A porthole's lid turns on this pin, which must itself stand still, because nylon sleeves squeezed onto it brake the lid with up to 7.3 N m. Measured from one outer face, the pin passes an ear from 0 to 14 mm, the sleeves (bore 7 mm) over the 55 mm in the middle, and a second ear from 70 to 84 mm; both ears are bored 7 mm, the last has a 9 mm countersink at its outer face, and neither end may stand out. The lid's stiff barrel pulls across the pin with up to 1,650 N, shared by the ears, in salt air; the yearly need is 2,000.

Standing still is the main demand, so one end grips and the rest runs free. The pin is turned from cold-drawn stainless steel 316 bar and is 84 mm long, flush with both ears.

Most of it is 6.95 mm in diameter, which slides through the first ear and the sleeves with 0.05 mm of play. From 71 mm on it grows to 7.02 mm and is knurled, so that about 12 mm is pressed into the last ear. The pin goes in plain end first, and a 0.5 mm chamfer helps it find the bores.

Twist is the highest stress: 16 × 7,300 / (π × 6.95³) = 111 MPa beside the gripped ear. That alone is close to the 118 MPa (205 / √3) that soft 316 bears in shear. The pull adds 825 N on 38 mm², or 22 MPa, and the 133 MPa together are too much for it. So the bar must be cold-drawn, with a yield strength of at least 350 MPa, which bears 202 MPa in shear.

The visible end is domed by 1 mm and lies within the countersink.

The model, in FreeCAD:

```python
"""Hinge pin. The knurled end is pressed into one ear, so the pin stands still while the sleeves turn on it."""

import math

import FreeCAD as App
import Part
from FreeCAD import Vector

HINGE_L = 84
EAR_L = 14
PIN_D = 7
PIN_DOME = 1
PIN_PLAY, PIN_TIGHT, PIN_NECK = 0.05, 0.02, HINGE_L - EAR_L + 1

run, grip = (PIN_D - PIN_PLAY) / 2, (PIN_D + PIN_TIGHT) / 2
top = HINGE_L - PIN_DOME
dome_r = (grip**2 + PIN_DOME**2) / (2 * PIN_DOME)
dome_mid = math.asin(grip / dome_r) / 2

outline = Part.makePolygon([
    Vector(0, 0, HINGE_L),
    Vector(0, 0, 0),
    Vector(run - 0.5, 0, 0),
    Vector(run, 0, 0.5),
    Vector(run, 0, PIN_NECK),
    Vector(grip, 0, PIN_NECK + 0.2),
    Vector(grip, 0, top),
])
dome = Part.Arc(
    Vector(grip, 0, top),
    Vector(dome_r * math.sin(dome_mid), 0, HINGE_L - dome_r * (1 - math.cos(dome_mid))),
    Vector(0, 0, HINGE_L),
).toShape()

profile = Part.Face(Part.Wire(outline.Edges + [dome]))
result = profile.revolve(Vector(0, 0, 0), Vector(0, 0, 1), 360)
Part.show(result)
```
